Three of these hold the lowest of four heat shields above a 316L reaction lid that runs at up to 500 °C, 120 pieces a year in all. Each stands on the lid at a radius of 62.5 mm, round a stainless M4 screw that passes through a 4.5 mm hole in the shield and clamps the stack; the shield has a central hole of 34 mm, and beneath its edge lies the head of a cross screw, 7 mm in diameter, with its axis level and 5 mm above the lid. The shields weigh 20 N together, their stack is 22 mm high and must end within 38 mm of the lid, little heat should pass up, and the space is under vacuum.

The cross screw's head decides the length. Its top lies 5 + 3.5 = 8.5 mm above the lid, so a 9 mm spacer carries the shield over it with 0.5 mm to spare. The stack then ends at 9 + 22 = 31 mm, inside the 38 allowed.

A tube 8 mm outside and 5 inside slips over the M4 screw and is wide enough to bear on the sheet round its 4.5 mm hole. Its ring of 31 mm² has little to carry, since the shields put only 7 N on each spacer besides the screw's clamping. The same small ring is also a narrow path for heat.

It is 316L like the lid, so spacer and stainless screw lengthen nearly alike and the stack stays clamped when hot. Sawing from tube leaves only the ends to deburr; electropolishing then cleans it for vacuum.

CAD program (CadQuery, mm):

```python
"""Lid spacer."""

import cadquery as cq

SPACER_D = 8
SPACER_BORE = 5
REFLECTOR_GAP = 9

outside = SPACER_D
inside = SPACER_BORE
length = REFLECTOR_GAP

result = (
    cq.Workplane("XY")
    .circle(outside / 2)
    .circle(inside / 2)
    .extrude(length)
)
```
